- Middle electrode of a piezo blade that steers a miniature camera. A ceramic plate 0.135 mm thick is bonded to each face.
- Datum: blade's centre line at the face of its clamp; x toward the tail, in mm.
- Clamp: two slots, x 0 to 1.05, in metal rails 1.7 high outside and 1.33 apart inside. The slots' closed ends are at 1.05, and live layers must stay clear of them.
- Tip: meets a plate at x = −9.73 that has a slot 0.47 wide and 0.55 high, 0.2 deep.
- Ceramic ends at x = 1.8. One fine wire must be soldered to this core.
- Motion and load: ±0.08 at the tip; 0.09 N there when stalled.
- Electrical: up to 250 V against either outer face.
- Quantity: 20 a year. Dry air.

The core has to conduct, take solder and bend with the ceramic. Brass shim of 0.05 mm does all three and is cut by laser in one outline. It lies in the blade's middle plane, where bending strains it little.

The blade is 1.7 mm high at the clamp, where a stalled tip gives the greatest moment, and tapers over 8.3 mm to 0.6 mm. That keeps the ceramic's stress highest at the clamp and saves weight toward the tip. A tenon 0.4 mm high and 0.15 mm long enters the tip plate's slot and stops short of its far side.

In the clamp the full height ends at x = 0.8, which leaves 0.25 mm to the closed end of the slots. From there a 0.9 mm tail passes between the rails with 0.21 mm to spare on each side. The core runs 0.35 mm past the ceramic, to x = 2.15, and this bare tab takes the wire. No layer is interrupted between tip and tail.

The model, in CadQuery:

```python
"""Bimorph core. The middle electrode, bare at its tail.

Its origin is in one broad face, so the blade's centre line runs at z = 0.025.
"""

import cadquery as cq

plate_t = 0.2
hinge_t = 0.0075
bond_t = 0.0125  # half-mil sheet adhesive between a flexure film and what it carries
seat = hinge_t / 2 + bond_t
pan_x = -4.45
rocker_t = 0.125
crank = rocker_t + 2 * seat  # between the middles of two films, glued to the two faces of a plate rocker_t thick
link_x = pan_x + crank
clamp_x = 5.65
core_t = 0.05
taper_l, root_h, tip_h = 8.3, 1.7, 0.6
root_l, tail_l, tail_h, core_tab = 1.05, 1.8, 0.9, 0.35
tenon_h, tenon_l = 0.4, 0.15
blade_setback = 0.25
shoulder_l = clamp_x - link_x - seat - plate_t


def mirrored(half):
    """The corners of an outline that is symmetric about X, from those of its upper half."""
    return [*[(x, -y) for x, y in half], *half[::-1]]


def blade_outline(tail):
    """Every layer runs unbroken from the tenon at the tip, through the clamp, to the tail."""
    return cq.Workplane("XY").polyline(
        mirrored([
            (-shoulder_l - tenon_l, tenon_h / 2),
            (-shoulder_l, tenon_h / 2),
            (-shoulder_l, tip_h / 2),
            (-taper_l, tip_h / 2),
            (0, root_h / 2),
            (root_l - blade_setback, root_h / 2),
            (root_l - blade_setback, tail_h / 2),
            (tail, tail_h / 2),
        ])
    ).close()


core = blade_outline(tail_l + core_tab).extrude(core_t)

result = core
```
